Two of these carry the rear axle under the deck of a toy tank. Take x along the tank from the axle, y outward from the tank's centre line and z up from the deck's mounting seats.

- Mounting: 2.2 mm tapping screws with 4.2 mm heads, driven from below at x = ±5, y = 35.
- The axle is 2 mm thick and lies at z = -9.25.
- The wheel's hub, 6 mm across, runs against a stop face at y = 39.4.
- The child must be able to shift the axle 1.5 mm each way to tension the tracks, and to choose other axle places in 5 mm steps for builds of their own.
- A rib of the deck stands at y = 28.
- Loads at the axle: 4 N forward, and 3 N sideways when the tank is lifted by a wheel.
- The same bracket should fit left and right.
- Yearly need: 100,000.

A thin, stiff angle with accurate holes is a stamping. I use 0.76 mm DC01 with one bend, whose inner radius equals the thickness.

The foot is 7.5 mm deep and ends short of the deck's rib. Its two slots give 1.5 mm each way. The screws sit 4.4 mm in from the stop face, so a 4.2 mm head clears the bend by about 0.8 mm.

The track's pull lies in the plane of the leg, where sheet is stiff. The screws, 10 mm apart, take its moment with 4 x 9.25 / 10 = 3.7 N each. A sideways push of 3 N bends the leg at about 16 MPa, which is low for this steel.

Six 2.2 mm holes, in two rows 5 mm apart, give the axle its place and the spare ones. The bracket is symmetrical fore and aft, so it fits either side when turned round. The free corners are rounded to 2 mm.

The part in build123d (millimetres):

```python
"""Axle bracket. The foot lies under z = 0, with the leg's outer face at y = 0."""

from build123d import *

CLEAR = 2.5
WHEEL_R = 25.5
TRACK_T = 2.5
AXLE_Z = WHEEL_R + TRACK_T
AXLE_HOLE = 2.2
BOX_W = 22.5
GRID = 5
UNDER_Z = AXLE_Z + BOX_W / 2
LOW_BOSS = 2
BRACKET_T, BRACKET_R, BRACKET_L, BRACKET_FOOT, BRACKET_DROP, BRACKET_CORNER = 0.76, 0.76, 18, 7.5, 12.5, 2
BRACKET_SCREW_Y, BRACKET_Y, BRACKET_Z = 35, 39.4, UNDER_Z - LOW_BOSS  # screws, the leg's outer face and the foot's top
BRACKET_HOLES = [(x, BRACKET_Z - AXLE_Z - up) for x in (-GRID, 0, GRID) for up in (0, GRID)]
TAKE_UP = 1.5  # each way, in the brackets' slots: it sets the tracks' tension
SIDES = (-1, 1)

with BuildPart() as bracket:
    with BuildSketch(Plane.YZ) as section:
        Polygon((0, 0), (-BRACKET_FOOT, 0), (-BRACKET_FOOT, -BRACKET_T), (-BRACKET_T, -BRACKET_T), (-BRACKET_T, -BRACKET_DROP), (0, -BRACKET_DROP), align=None)
        fillet(section.vertices().sort_by_distance((0, 0, 0))[1], BRACKET_R)
        fillet(section.vertices().sort_by_distance((0, 0, 0))[0], BRACKET_R + BRACKET_T)
    extrude(amount=BRACKET_L / 2, both=True)
    fillet(bracket.edges().filter_by(Axis.Y).group_by(Axis.Z)[0] + bracket.edges().filter_by(Axis.Z).group_by(Axis.Y)[0], BRACKET_CORNER)
    with BuildSketch():
        with Locations(*[(s * GRID, BRACKET_SCREW_Y - BRACKET_Y) for s in SIDES]):
            SlotCenterToCenter(2 * TAKE_UP, CLEAR)
    extrude(amount=-BRACKET_T, mode=Mode.SUBTRACT)
    with BuildSketch(Plane.XZ):
        with Locations(*[(x, -drop) for x, drop in BRACKET_HOLES]):
            Circle(AXLE_HOLE / 2)
    extrude(amount=BRACKET_T, mode=Mode.SUBTRACT)

result = bracket.part
```
